Link between shoulder and elbow of a robot arm. Datum: the seam face of the elbow, which is the next link, and the elbow axis square to it. This link ends 4 mm short of that face, and a felt ring fills the gap.

- Elbow joint: a gear 110 mm across slides in from the seam. A shoulder 48 mm in must seat on it, with twelve M4 screws on a 99 circle. Its motor, 88 across, passes on through, and a 90 mm circuit board with plugs sits beyond. A cap closes this end 138 mm from the seam. The elbow's skin is 116 across.
- Shoulder joint: a socket bored 128, 19 deep, its floor 527 mm from the elbow axis, on a line 62 mm from the seam. Twelve M5 countersunk screws come in radially, 11.5 above the floor. A 6.1 mm slot on the seam side takes a dowel. The skin there is 150 across.
- Cables, 7 mm in all, run inside.
- Bending: 433 N m at the socket.
- Light; 40 a year.

A hollow link with a barrel at one end suits sand casting: one core makes the room for joint and cables, and at 40 a year only a pattern and a core box have to be paid for. I use A356 with 4 mm walls and mill just the seats, ends and holes.

The barrel is 116 mm across to match the elbow. Its gear bore of 110 leaves 3 mm of wall, backed by the gear itself. From the barrel a tube widens from 110 to 122 mm, then flares over 62 mm to the shoulder's 150. At 110 mm the section modulus is about 34,000 mm³, so even 433 N m gives 13 MPa. In the flare the wall thins to 3.6 mm, but the link is 127 mm across there, which gives 10 MPa.

The far end is a spigot of 127.88 mm for the 128 socket. It is about 10 mm thick there, to hold the M5 threads. It ends 0.3 mm above the socket's floor, so that the link seats on its outer shoulder alone. A 6 mm dowel sets the angle, and the screws carry the torque.

The model, in CadQuery:

```python
"""Upper arm."""

import cadquery as cq

COLLAR_PLAY = 0.12  # off a hub, spigot or flange in a casting's milled bore
SPIGOT_RELIEF = 0.3  # under the end of a link's spigot, so that the link's shoulder alone seats on the collar
LEAD_IN = 0.5
WALL, STOCK = 4, 2  # cast wall, and machining stock on it
FACED_OVER = 10  # a barrel's ends are faced so far beyond its skin
HEAD_BELOW = 0.3  # radial screw heads lie so far under their collar
HOUSING_SCREWS = 12

# The barrel, for a medium joint
outer = 116
gap = 4  # the seam
axis_z = 62  # of the branch
rim = 138
gear_d = 110
case_pcd = 99
ledge_z = 40 + 8
ledge_t = 6
ledge_top = ledge_z + ledge_t
ledge_bore = 76 + 12 + 2
bore = outer - 2 * WALL
case_clear, case_head = 4.5, 7
screw_seat_d = case_pcd + case_head + 1

# The spigot, for a large joint's collar
spigot_outer = 150  # the link's skin
collar_d = 141
hub_d = 128
collar_h = 19
radial_z = 11.5
m = 5
count = 12
dowel_d, dowel_length = 6, 12
spigot_bore = hub_d - 4 * m - 1

UPPER_ARM = 615
length = UPPER_ARM - 88
top, waist, flare = 110, 122, 62

# Half sections are drawn as (radius, height)
barrel_plane = cq.Plane(origin=(0, 0, 0), xDir=(-1, 0, 0), normal=(0, 1, 0))
spigot_plane = cq.Plane(origin=(length, 0, axis_z), xDir=(0, 0, 1), normal=(0, -1, 0))


def turn_about(plane, points):
    return cq.Workplane(plane).polyline(points).close().revolve(360, (0, 0, 0), (0, 1, 0))


def ring(d, z0, z1):
    return cq.Workplane("XY", origin=(0, 0, z0)).circle(d / 2).extrude(z1 - z0)


# Barrel, longer than it is left, and a tapered tube that flares toward its spigot.
barrel = turn_about(barrel_plane, [(0, -20), (outer / 2, -20), (outer / 2, rim + 35), (0, rim + 35)])
tube = (
    cq.Workplane(spigot_plane)
    .moveTo(top / 2, length)
    .lineTo(waist / 2, collar_h + flare)
    .tangentArcPoint((spigot_outer / 2, collar_h), relative=False)
    .lineTo(0, collar_h)
    .lineTo(0, length)
    .close()
    .revolve(360, (0, 0, 0), (0, 1, 0))
)
# Rounds the crease where a branch meets its barrel.
skin = barrel.union(tube).edges().filter(lambda e: e.geomType() == "BSPLINE").fillet(5)

# What the core leaves hollow: the barrel with its ledge, and the branch, which opens into it above the ledge
ledge_r, skirt_r = ledge_bore / 2 - STOCK, gear_d / 2 - STOCK
side_room = turn_about(spigot_plane, [
    (0, -10), (spigot_bore / 2, -10), (spigot_bore / 2, collar_h), (spigot_outer / 2 - 11, collar_h + 14),
    (waist / 2 - WALL, collar_h + flare - 10), (top / 2 - WALL, length), (0, length),
])
barrel_room = turn_about(barrel_plane, [
    (0, -20), (skirt_r, -20), (skirt_r, ledge_z - 2 * STOCK), (skirt_r - STOCK, ledge_z - STOCK),
    (ledge_r, ledge_z - STOCK), (ledge_r, ledge_top + STOCK), (bore / 2 - 2, ledge_top + STOCK),
    (bore / 2, ledge_top + 4), (bore / 2, rim + 35), (0, rim + 35),
])
room = side_room.cut(ring(outer + 1, -20, ledge_top + 6)).union(barrel_room)

r = (hub_d - COLLAR_PLAY) / 2
spigot = turn_about(spigot_plane, [
    (0, SPIGOT_RELIEF), (r - LEAD_IN, SPIGOT_RELIEF), (r, SPIGOT_RELIEF + LEAD_IN), (r, collar_h), (0, collar_h),
])
link = skin.union(spigot).cut(room)

# Both ends faced, the gear's bore, the ledge's bore, its two faces and its screw circle.
gear_r = gear_d / 2
gear_bore = turn_about(barrel_plane, [
    (0, gap), (gear_r + LEAD_IN, gap), (gear_r, gap + LEAD_IN), (gear_r, ledge_z), (0, ledge_z),
])
case_screws = (
    cq.Workplane("XY", origin=(0, 0, ledge_z))
    .polarArray(case_pcd / 2, 0, 360, HOUSING_SCREWS)
    .circle(case_clear / 2)
    .extrude(ledge_t)
)
link = (
    link.cut(ring(outer + 2 * FACED_OVER, rim, rim + 60))
    .cut(ring(outer + 2 * FACED_OVER, gap - 30, gap))
    .cut(gear_bore)
    .cut(ring(ledge_bore, ledge_z, ledge_top))
    .cut(ring(screw_seat_d, ledge_top, ledge_top + 4))
    .cut(case_screws)
)

# Radial screw holes, with threads at the major diameter
depth = (hub_d - spigot_bore) / 2 + 2
screw = (
    cq.Workplane("XY", origin=(length - radial_z, 0, axis_z + hub_d / 2 - depth))
    .circle(m / 2)
    .extrude(depth)
)
for k in range(count):
    link = link.cut(screw.rotate((0, 0, axis_z), (1, 0, axis_z), (k + 0.5) * 360 / count))

# The dowel is pressed down onto a step, from which a vent runs on.
dowel_r, vent_r = dowel_d / 2, (dowel_d - 2) / 2
seat = dowel_length + HEAD_BELOW - (collar_d - hub_d) / 2
dowel_hole = (
    cq.Workplane("XZ", origin=(length - radial_z, 0, axis_z - hub_d / 2))
    .polyline([
        (0, 0), (dowel_r, 0), (dowel_r, seat), (vent_r, seat + 0.6 * (dowel_r - vent_r)),
        (vent_r, depth), (0, depth),
    ])
    .close()
    .revolve(360, (0, 0, 0), (0, 1, 0))
)

result = link.cut(dowel_hole)
```
